An infrared receiver at the right rear of a robot vacuum cleaner looks for its dock's beacon through an opening in the outer shell, which this part must close. The shell is 2.2 mm thick, upright within 0.6°, with an outer radius of 160.6 mm about the robot's centre.

The opening is 17 mm wide and 13 high, from 54 to 67 mm above the floor, with 2.5 mm corners. Its sides are parallel to a level line that leaves the centre 135° from the nose, and it lies 20 to 37 mm from that line, toward the nose. The receiver's face stands 1.3 mm behind the shell's inner surface. The electronics should not be visible from outside, and knocks from furniture legs must not break the part. We need 300,000 a year.

Polycarbonate can be tinted so that it looks black yet passes infrared, and it takes knocks that would crack acrylic. A polished injection mould gives clear faces with no later work.

The pane fills the opening with 0.1 mm of play all round and ends flush with the shell, following its curve, so no edge catches on furniture. Its sides run parallel to the opening's own direction. They are therefore not square to the curved face, but the pane slides straight in from inside.

Behind the shell it widens into a flange, 1.5 mm larger than the opening on every side. The flange stops the pane from coming out and gives the adhesive a hidden face. It is 0.8 mm thick, which leaves a gap of 0.5 mm of the 1.3 mm in front of the receiver. A flange of 1.2 mm would leave only 0.1 mm. That is too little: the receiver stands on the chassis, the window sits in the shell, and a change of 0.1 % in the shell's shrinkage alone moves it by 0.16 mm at this radius, so the window could press on the receiver. Total thickness is 3 mm.

CAD program (build123d, mm):

```python
"""Right rear window."""

import math
from functools import cache
from build123d import *

DRAFT = 0.6
LEAN = math.tan(math.radians(DRAFT))
WALL = 2.2
BODY_R = 161
RIM_TOP = 24
BAND_FOOT = 69.8
VENT_TURN = 135
REAR_EYE, REAR_EYE_Z = (20, 37), (54, 67)


def toward(start, length, angle):
    return (start[0] + length * math.cos(math.radians(angle)), start[1] + length * math.sin(math.radians(angle)))


def on_rim(radius, angle):
    """The point at that angle from the nose."""
    return toward((0, 0), radius, angle - 90)


def outline(*corners):
    """A polygon; a corner's third number is its radius."""
    area = sum(a[0] * b[1] - b[0] * a[1] for a, b in zip(corners, corners[1:] + corners[:1]))
    with BuildSketch() as sketch:
        Polygon(*[corner[:2] for corner in corners[::1 if area > 0 else -1]], align=None)
        for corner in corners:
            if len(corner) > 2 and corner[2]:
                fillet(sketch.vertices().sort_by_distance((*corner[:2], 0))[0], corner[2])
    return sketch.sketch


def plate(x0, x1, y0, y1, radius=0, grow=0):
    x0, x1, y0, y1 = min(x0, x1), max(x0, x1), min(y0, y1), max(y0, y1)
    with BuildSketch() as sketch:
        with Locations(((x0 + x1) / 2, (y0 + y1) / 2)):
            if radius:
                RectangleRounded(x1 - x0 + 2 * grow, y1 - y0 + 2 * grow, radius + grow)
            else:
                Rectangle(x1 - x0 + 2 * grow, y1 - y0 + 2 * grow)
    return sketch.sketch


def prism(sketches, start, end, taper=DRAFT, plane=Plane.XY):
    """Sketches extruded from the level start, where they have their size, to end, narrowing on the way."""
    solids = []
    for face in (f for sketch in (sketches if isinstance(sketches, list) else [sketches]) for f in sketch.faces()):
        solid = Solid.extrude(face.moved(Pos(0, 0, start)), (0, 0, end - start))
        if taper:
            walls = [f for f in solid.faces() if abs(f.normal_at().Z) < 0.5]
            solid = solid.draft(walls, Plane((0, 0, start), z_dir=(0, 0, end - start)), taper)
        solids.append(solid.moved(plane.location))
    return Part(solids)


def turned(*profile, at=(0, 0), start=0, arc=360):
    """A profile of (radius, z) corners revolved about an upright axis, from an angle off the nose."""
    with BuildPart() as part:
        revolve((Plane.XZ * outline(*profile)).faces(), Axis.Z, arc)
    return part.part.moved(Pos(*at) * Rot(0, 0, start - 90 if arc < 360 else 0))


def other_hand(piece, about=Plane.YZ):
    with BuildPart() as part:
        mirror(piece, about)
    return part.part


def skirt_radius(z):
    return BODY_R - (z - RIM_TOP) * LEAN


def vent_plane(side):
    """Square to the pull of the slide that forms one skirt's openings; its y is the robot's z."""
    out = on_rim(1, side * VENT_TURN)
    return Plane((0, 0, 0), x_dir=(-out[1], out[0], 0), z_dir=(*out, 0))


def on_skirt(side, across, heights, radius=0, grow=0):
    return plate(-side * across[0], -side * across[1], *heights, radius, grow)


def skirt_shell(outside, inside):
    return turned(*[(skirt_radius(z) - depth, z) for z, depth in ((40, outside), (BAND_FOOT, outside), (BAND_FOOT, inside), (40, inside))]).moved(vent_plane(1).location.inverse())


@cache
def make_rear_window():
    """Tinted pane for the left side, with a flange behind the shell; origin at the robot's centre on the floor, y up, z outward along the level line."""
    with BuildPart() as part:
        add(prism(on_skirt(1, REAR_EYE, REAR_EYE_Z, 2.5, -0.1), BODY_R - 15, BODY_R, 0) & skirt_shell(0, WALL + 0.5))
        add(prism(on_skirt(1, REAR_EYE, REAR_EYE_Z, 2.5, 1.5), BODY_R - 15, BODY_R, 0) & skirt_shell(WALL + 0.02, WALL + 0.8))  # thin, to stay clear of the receiver
    return part.part


@cache
def make_right_rear_window():
    return other_hand(make_rear_window())


result = make_right_rear_window()
```
